The output of a robot's wrist joint passes through this piece, and we want to measure the torque there: about 1 mV/V from 3 x 3 mm shear gauges at 5 N m. Peak is 7 N m. The bearing takes all tilting loads.

Depths are behind the joint plane.
- Bearing: outer ring 46 mm across, rear face at 14. This piece has to clamp it.
- Nut on the bearing's inner ring: 40 mm across, rear face at 17. It doesn't turn with this piece, which must clear it.
- Output ring: rear face at 15.3, six M2 threads on 52 mm.
- Reducer cup: 17.5 mm boss, rear face at 14.7, six M2 screws on 12.5 mm, 7 mm pilot. The cup is 28 mm across.
- Link: 58 mm bore.
- Amplifier board: behind, 36 mm across, two M2 screws on 24 mm.

The reducer side is greased; a glued rubber sheet can close any openings. 15 a year.

To measure torque, all of it must pass through a few small sections that strain evenly. I part the boss from the rim with four curved windows, so that only four webs join them.

Each web is 3.4 mm wide and, under an 8 mm gauge pocket, 0.8 mm thick. At 16.8 mm radius, 5 N m gives 5,000 / 16.8 / (4 x 3.4 x 0.8) = 27 MPa of shear, which yields about 1 mV/V. At peak it is 38 MPa. Aluminium 7075-T6 is far stronger than that and strains enough to read.

The piece is turned; then trough, pockets, threads and windows are milled. The trough is 41.6 mm across and 18.3 deep, so it clears the bearing's nut by 0.8 mm all round and 1.3 mm behind, where the rubber sheet also has to fit. A 45.96 mm spigot presses on the bearing's outer ring. The rim's face lies at 15.5, 0.2 mm clear of the output ring, so the screws always clamp the bearing first.

The boss has six M2 threads for the cup and a 7 mm bore for its pilot. Two more M2 threads hold the board behind. The gauge pockets are on that side, away from the grease.

CAD program (CadQuery, mm):

```python
"""Small torque flange."""

import math
import cadquery as cq

CLEAR = {2: 2.4, 2.5: 2.9, 3: 3.4, 4: 4.5, 5: 5.5, 6: 6.6, 8: 9.0}  # ISO 273, medium
LEAD = 0.4  # lead-in chamfer of seats and spigots
SHELL_PLAY = 0.04


class SMALL:
    d = 58
    cup_l = 17.2  # size 11
    boss_d, boss_bore, boss_pcd, boss_screw = 17.5, 7, 12.5, (2, 10)
    bearing, bearing_z = (35, 46, 5), -9
    flange_z, face_z, flange_pcd, flange_screws, trough_z = -15.5, -21, 52, 6, -18.3
    web_d, web_r, web_w, web_t, window_w = 8, 16.8, 3.4, 0.8, 5  # 27 MPa and 1 mV/V at 5 N m


GEAR_Z = 2.5
GEAR_SCREWS = 6
RIM_T = 3
WEBS = 4
TORQUE_PCD = 24


def polar(radius, angle):
    return radius * math.cos(math.radians(angle)), radius * math.sin(math.radians(angle))


def circle_of(pcd, count, start=0):
    return [polar(pcd / 2, start + 360 * k / count) for k in range(count)]


def bore(z, spots, d, depth):
    """Tools for holes that start at height z; a negative depth goes down."""
    return cq.Workplane("XY", origin=(0, 0, z)).pushPoints(spots).circle(d / 2).extrude(depth)


def broken(corners):
    """An outline's points; a corner with a third number is chamfered by so much."""
    points = []
    for k, (a, b, *cut) in enumerate(corners):
        for other in (corners[k - 1], corners[(k + 1) % len(corners)]) if cut else ():
            share = cut[0] / math.hypot(other[0] - a, other[1] - b)
            points.append((a + (other[0] - a) * share, b + (other[1] - b) * share))
        points += [] if cut else [(a, b)]
    return points


TORQUE_HOLES = circle_of(TORQUE_PCD, 2, 90)


def bearing_foot(a):
    return a.bearing_z - a.bearing[2]


def cup_foot(a):
    return GEAR_Z - a.cup_l


def boss_holes(a):
    return circle_of(a.boss_pcd, GEAR_SCREWS)


def flange_holes(a):
    return circle_of(a.flange_pcd, a.flange_screws, 180 / a.flange_screws)


def web_spots(a):
    return circle_of(2 * a.web_r, WEBS, 45)


def window_span(a):
    """Half the angle between the centres of a window's two round ends; neighbouring windows leave one web between them."""
    return 180 / WEBS - math.degrees(math.asin((a.web_w + a.window_w) / (2 * a.web_r)))


def seat_r(a):
    """Outside of what goes into a shell."""
    return (a.d - SHELL_PLAY) / 2


def flange_room(a):
    return a.bearing[1] / 2 - 2.2


def torque_flange_section(a):
    """Its spigot clamps the bearing's outer ring; the flexspline is screwed to its boss."""
    r, spigot, body = seat_r(a) - 0.1, a.bearing[1] / 2 - 0.02, a.flange_pcd / 2 - 2.3
    return [(a.boss_bore / 2, a.face_z, LEAD), (body, a.face_z, LEAD), (body, a.flange_z - RIM_T), (r, a.flange_z - RIM_T, LEAD), (r, a.flange_z), (spigot, a.flange_z),
            (spigot, bearing_foot(a), 0.3), (flange_room(a), bearing_foot(a)), (flange_room(a), cup_foot(a)), (a.boss_bore / 2, cup_foot(a), 0.3)]


def arc_window(a):
    """A slot bent around the axis, centred on +x, from the face to the trough."""
    span, half = window_span(a), a.window_w / 2
    inner, outer = a.web_r - half, a.web_r + half
    x, y = polar(a.web_r, span)
    dx, dy = polar(half, span + 90)
    return (
        cq.Workplane("XY", origin=(0, 0, a.face_z))
        .moveTo(*polar(inner, -span))
        .threePointArc((inner, 0), polar(inner, span))
        .threePointArc((x + dx, y + dy), polar(outer, span))
        .threePointArc((outer, 0), polar(outer, -span))
        .threePointArc((x + dx, -y - dy), polar(inner, -span))
        .close()
        .extrude(a.trough_z - a.face_z)
    )


a = SMALL

piece = cq.Workplane("XZ").polyline(broken(torque_flange_section(a))).close().revolve(360, (0, 0, 0), (0, 1, 0))
trough = cq.Workplane("XY", origin=(0, 0, a.trough_z)).circle(flange_room(a)).circle(a.boss_d / 2).extrude(-a.trough_z)
piece = piece.cut(trough)
piece = piece.cut(bore(a.face_z, web_spots(a), a.web_d, a.trough_z - a.web_t - a.face_z))  # pockets of the strain gauges

window = arc_window(a)
for k in range(WEBS):
    piece = piece.cut(window.rotate((0, 0, 0), (0, 0, 1), 360 * k / WEBS))

piece = piece.cut(bore(a.flange_z, flange_holes(a), CLEAR[2], -RIM_T))
piece = piece.cut(bore(a.face_z, boss_holes(a), a.boss_screw[0], 10))
piece = piece.cut(bore(a.face_z, TORQUE_HOLES, 2, 10))

result = piece
```
